A moulded nylon fan sits on the end of a 24,000 rpm motor shaft. One central screw must hold it down through this part without crushing the plastic.

- Datum: the top of the fan's hub, 22.6 mm across, bore about 16 mm.
- The shaft, 16 mm across with two flats 13 mm apart, stands 1.5 mm above the hub and is tapped M5.
- The M5 button-head screw sits on a spring lock washer 9.2 mm across. At 2 N m it pulls with about 2 kN.
- The force must go into the hub, not the shaft end.
- The part must run centred on the shaft.
- Room: 27 mm diameter, 5 mm high.

Make 2,000 a year.

The screw's washer is smaller than the shaft, so something stiff has to carry its force out to the hub. A steel C45 disc, 24 mm across and 4 mm thick, covers the hub's whole top. There the 2 kN spreads over some 190 mm², about 10 MPa, which the nylon can bear.

A recess in the underside, 16.02 mm across and 2 mm deep, fits over the shaft end and centres the disc with 0.01 mm a side. Because the shaft stands up only 1.5 mm, 0.5 mm stays free above it and all the clamping reaches the fan. The remaining 2 mm carry the washer round a 5.5 mm hole. Outside, recess and hole are turned in one chucking, so they share one axis; then the disc is parted off, faced and blackened.

The part in build123d (millimetres):

```python
"""Fan disc."""

from build123d import *

CLEAR = {4: 4.5, 5: 5.5}
SPIGOT_PLAY = 0.02
FAN_SEAT = 16
DISC_D, DISC_T, DISC_RECESS = 24, 4, 2  # it clamps the fan's hub, and its recess centres it on the shaft


def contours(outside, inside):
    """The two contours of a turned piece, from corners (diameter, z) or (diameter, z, chamfer) with z rising."""
    def chamfered(chain):
        points = []
        for before, corner, after in zip(chain, chain[1:], chain[2:]):
            here = Vector(corner[0] / 2, corner[1])
            ways = [(Vector(p[0] / 2, p[1]) - here).normalized() for p in (before, after)]
            points += [(2 * p.X, p.Y) for p in (here + way * corner[2] for way in ways)] if len(corner) > 2 else [corner]
        return points
    return chamfered([inside[0], *outside, inside[-1]]), chamfered([outside[0], *inside, outside[-1]])


def revolved(outside, inside):
    with BuildPart() as piece:
        with BuildSketch(Plane.XZ):
            Polygon(*[(d / 2, z) for d, z in (*outside, *inside[::-1])], align=None)
        revolve(axis=Axis.Z)
    return piece.part


RING_BORE = FAN_SEAT + SPIGOT_PLAY
FAN_DISC = contours([(DISC_D, 0, 0.3), (DISC_D, DISC_T, 0.3)], [(RING_BORE, 0, 0.2), (RING_BORE, DISC_RECESS), (CLEAR[5], DISC_RECESS), (CLEAR[5], DISC_T)])

result = revolved(*FAN_DISC)
```
